Please design the output shaft of a small electric screwdriver: three planet gears drive it, and it holds a quick-change bit.

Heights are from the lower bush's lower face, up positive. Two bronze bushes of 8 mm bore guide it, at 0 to 10 and 52 to 62. Three planets turn on 3 × 10 hardened pins at 7.8 radius, whose tops are at 72.9. The gears start at 67.2, inside a ring gear that leaves 23.2 across. A thrust washer 8.1 × 12 × 1 must be kept under the lower bush with 0.1 play.

The bit's shank is 4 across, ends at -5, and has a flat 0.5 off its axis over the top 3 mm. A 2.5 ball at -11.5, centred 2.75 off the axis, locks it. A sliding collar of 8 bore, from -15 to -4, holds the ball in and lifts 2.2. Nothing may go below -18.

Torque reaches 0.7 N m at 650 rpm. 400 a year.

I make carrier, shaft and chuck one piece, so no joint has to carry the torque or spoil the bit's running. It is turned from 42CrMo4, 84 mm long, and the shaft is ground to 7.97 for the bushes.

The carrier disc is 22 across and 4.9 thick, with three 2.98 holes that grip the planet pins. The bit's bore is 4 mm and 13 deep.

A 2 mm cross pin, 1.5 off the axis, bears on the bit's flat. It has only 1.7 mm of wall at each end. At 0.7 N m the flat's edge loads one end with about 360 N, or 105 MPa, which suits this steel. Its hole would start on a slope, so I mill a flat 3.6 wide and 3 from the axis. The 6 mm pin ends level with it and the collar slides over.

The ball's hole is 2.6 and narrows to 2.2 inside, so the ball stays when the bit is out. Two grooves with 6 mm roots take clips: one carries the thrust washer, the other stops the collar.

CAD program (CadQuery, mm):

```python
"""Spindle. Planet carrier, output shaft and quick chuck in one: a cross pin drives the bit, and a ball keeps it in.

z runs up; the lower bush's lower face, from which the brief counts its heights, lies at z = 331 (NOSE_END)."""

import cadquery as cq

RUNNING = 0.03
LIGHT_PRESS = 0.02
NOSE_END = 331
MODULE = 0.4
SUN_TEETH = 18
PLANET_TEETH = 21
PLANET_R = MODULE * (SUN_TEETH + PLANET_TEETH) / 2
CARRIER_Z = (393.1, 398)
PUSH_PIN = (3, 10)
SPINDLE_D = 8
SPINDLE_END = 314
THRUST_WASHER = (8.1, 12, 1)
BIT_D = 4
BIT_Z = (274, 326)
CHUCK_BALL, CHUCK_BALL_AT, CHUCK_PIN, CHUCK_PIN_AT = 2.5, (-2.75, 319.5), (2, 6), (1.5, 324)  # x and z
CHUCK_FLAT_W = 3.6  # the cross pin's drill starts on a flat, level with the pin's end
BALL_SEAT = (2.2, -2.1)  # bore and x of the lip that keeps the ball when the bit is out
COLLAR_Z = (316, 327)
CLIP_T = 0.7
CLIP_GROOVE = (6, 0.74)
CHUCK_FLOOR = BIT_Z[1] + 1
CLIP_Z = (NOSE_END - THRUST_WASHER[2] - CLIP_T - 0.1, COLLAR_Z[0] - CLIP_T)


d, (root, width) = SPINDLE_D - RUNNING, CLIP_GROOVE
grooves = [corner for z in sorted(CLIP_Z) for corner in ((d, z), (root, z), (root, z + width), (d, z + width))]
profile = [(BIT_D, SPINDLE_END), (d - 0.6, SPINDLE_END), (d, SPINDLE_END + 0.3), *grooves,
           (d, CARRIER_Z[0]), (22, CARRIER_Z[0]), (22, CARRIER_Z[1]), (0, CARRIER_Z[1]), (0, CHUCK_FLOOR), (BIT_D, CHUCK_FLOOR)]
body = (
    cq.Workplane("XZ")
    .polyline([(diameter / 2, z) for diameter, z in profile])
    .close()
    .revolve(360, (0, 0, 0), (0, 1, 0))
)

planet_pins = (
    cq.Workplane("XY", origin=(0, 0, CARRIER_Z[0]))
    .polarArray(PLANET_R, 0, 360, 3)
    .circle((PUSH_PIN[0] - LIGHT_PRESS) / 2)
    .extrude(CARRIER_Z[1] - CARRIER_Z[0])
)
flat = (
    cq.Workplane("XY", origin=(0, CHUCK_PIN[1] / 2, CHUCK_PIN_AT[1]))
    .box(SPINDLE_D, (SPINDLE_D - CHUCK_PIN[1]) / 2, CHUCK_FLAT_W, centered=(True, False, True))
)
cross_pin = (
    cq.Workplane("XZ")
    .center(*CHUCK_PIN_AT)
    .circle((CHUCK_PIN[0] - LIGHT_PRESS) / 2)
    .extrude(SPINDLE_D / 2, both=True)
)
ball_lip = (
    cq.Workplane("YZ", origin=(0, 0, CHUCK_BALL_AT[1]))
    .circle(BALL_SEAT[0] / 2)
    .extrude(-SPINDLE_D / 2)
)
ball_bore = (
    cq.Workplane("YZ", origin=(BALL_SEAT[1], 0, CHUCK_BALL_AT[1]))
    .circle((CHUCK_BALL + 0.1) / 2)
    .extrude(-(SPINDLE_D / 2 + BALL_SEAT[1]))
)

result = body.cut(planet_pins).cut(flat).cut(cross_pin).cut(ball_lip).cut(ball_bore)
```
